A valve stem's thrust collar has to be trapped in its cover from below, and this ring does it.

Take the shoulder in the cover as zero, looking down. The hole under the shoulder is threaded M24 x 1 and 8 mm deep. The top 2 mm is a plain 24.4 mm groove. Above the shoulder is a 19.5 mm room in which the 19 mm collar turns. The collar's underside must run level with the shoulder.

The stem's 14 mm thread passes through the ring. At full lift the gate's 21 mm boss strikes the ring from below, and that contact must be 8 mm under the shoulder.

If someone forces a stuck valve open, the collar presses down with 4.6 kN. The ring sits in water, oil or steam to 180 °C, is put in once with locking compound, and is needed 20,000 times a year.

An 8 mm high ring fills the hole from shoulder to stop, so its top face carries the collar and its bottom face stops the gate. Screwed hard against the shoulder, it sets its own height and needs no adjusting.

It is turned from CW602N brass bar, which resists dezincification in water. The thrust face is turned first and the ring parted off, then the other side is faced and slotted.

The bore is 14.5 mm, which passes the 14 mm thread and leaves the collar 118 mm² to bear on: 39 MPa at 4.6 kN. The outside thread engages for about 5 mm, so mean shear round it is about 12 MPa.

The driver's slot, 3 mm wide and 2 mm deep, runs across the underside only. On top it would cut the face that the collar rubs on. Both outer edges have 0.8 mm chamfers to start the thread.

CAD program (FreeCAD, mm):

```python
"""Retaining nut, the same way up as in the cover. Z = 0 is its underside, 8 mm below the shoulder, and Z points up."""

import FreeCAD as App
import Part
from FreeCAD import Vector

RETAINER_THREAD = (24, 1)
LEAD_IN = 0.8
RETAINER_H, RETAINER_BORE, SLOT_W, SLOT_DEPTH = 8, 14.5, 3, 2

slot = Part.makeBox(
    2 * RETAINER_THREAD[0], SLOT_W, SLOT_DEPTH, Vector(-RETAINER_THREAD[0], -SLOT_W / 2, 0)
)

nut = Part.makeCylinder(RETAINER_THREAD[0] / 2, RETAINER_H)
rims = [edge for edge in nut.Edges if isinstance(edge.Curve, Part.Circle)]
nut = nut.makeChamfer(LEAD_IN, rims)
nut = nut.cut(Part.makeCylinder(RETAINER_BORE / 2, RETAINER_H))
nut = nut.cut(slot)

result = nut
Part.show(result)
```
